Each rear wheel of a small robot car is carried by its gearmotor's shaft. This bracket ties the motor to the chassis, so it carries the wheel. Quantity: 4,000 a year.

Datum: the gearbox face, and the underside of the 2 mm chassis deck.
- The shaft is 14 mm above the underside, in a boss 12 mm across and 3 mm long.
- The gearbox is 37 mm across, centred 7 mm above the shaft, with six M3 threads 5 mm deep on a 31 mm circle, two of them level with the gearbox's centre. Its lowest point is 0.5 mm above the deck's top.
- The deck's edge is 2 mm inboard of the face. The deck has M3 threads 9 and 33 mm inboard, 17 mm either side of the shaft, reached from below.
- The wheel's middle is 23 mm outboard, and its load is up to 115 N upward.

The bracket also keeps the axle square to the car. Below the deck, stay within 6 mm, screw heads included.

With 0.5 mm between gearbox and deck, no foot fits on top, so it goes underneath. The wheel pushes up, so the foot bears on the deck's edge and the inner screws hold its far end.

The shape is an L with one bend, laser cut from 2 mm DC01 steel and blackened. At the deck's edge the wheel's lever is 25 mm: 115 x 25 = 2,875 N mm over a 42 mm width gives 2,875 / 28 = 103 MPa, which mild steel carries.

The upright stands against the gearbox face and is rounded to 21 mm radius round the motor's centre. It has a 12.3 mm hole for the boss and six 3.4 mm screw holes. The inside bend radius is 2 mm, so the upright passes just outside the deck's edge.

The foot's four holes are only 3.2 mm. They lie 34 mm apart one way and 24 the other, and together they hold the axle's direction.

CAD program (CadQuery, mm):

```python
"""Motor bracket. X forward and Y outward, from the top of the foot under the gearbox face."""

import cadquery as cq

TYRE_D = 66
AXLE_Z = TYRE_D / 2
M2, M25, M3, M4 = 2, 2.5, 3, 4
CLEAR = {M2: 2.2, M25: 2.7, M3: 3.4, M4: 4.3}
CLOSE_HOLE = 3.2  # for the M3 screws that locate the rear axle
SHEET, BEND_R = 2, 2
LOWER_Z = 21  # top of the lower deck
GEARBOX_Y = 59
GEARBOX_PCD = 31
SHAFT_OFFSET = 7
BOSS_D = 12
BRACKET_W, BRACKET_FOOT_Y, BRACKET_HOLE_X, BRACKET_HOLE_YS = 42, 21, 17, (26, 50)
SIDES = (1, -1)  # front, rear

shaft_z = AXLE_Z - LOWER_Z + SHEET
gearbox_z = shaft_z + SHAFT_OFFSET
foot_end = BRACKET_FOOT_Y - GEARBOX_Y

# foot, bend and the straight part of the face
bracket = (
    cq.Workplane("YZ")
    .moveTo(foot_end, -SHEET)
    .lineTo(-BEND_R, -SHEET)
    .tangentArcPoint((SHEET, BEND_R), relative=False)
    .lineTo(SHEET, gearbox_z)
    .lineTo(0, gearbox_z)
    .lineTo(0, BEND_R)
    .tangentArcPoint((-BEND_R, 0), relative=False)
    .lineTo(foot_end, 0)
    .close()
    .extrude(BRACKET_W / 2, both=True)
    .edges("|Z and <Y")
    .fillet(4)
)

# round top of the face
top = (
    cq.Workplane("XZ", origin=(0, 0, gearbox_z))
    .moveTo(-BRACKET_W / 2, 0)
    .threePointArc((0, BRACKET_W / 2), (BRACKET_W / 2, 0))
    .close()
    .extrude(-SHEET)
)
bracket = bracket.union(top)

# screw holes in the foot, then the gearbox boss and screws in the face
result = (
    bracket
    .copyWorkplane(cq.Workplane("XY"))
    .pushPoints([(s * BRACKET_HOLE_X, y - GEARBOX_Y) for s in SIDES for y in BRACKET_HOLE_YS])
    .hole(CLOSE_HOLE)
    .copyWorkplane(cq.Workplane("XZ", origin=(0, 0, shaft_z)))
    .pushPoints([(0, 0)])
    .hole(BOSS_D + 0.3)
    .copyWorkplane(cq.Workplane("XZ", origin=(0, 0, gearbox_z)))
    .polarArray(GEARBOX_PCD / 2, 0, 360, 6)
    .hole(CLEAR[M3])
)
```
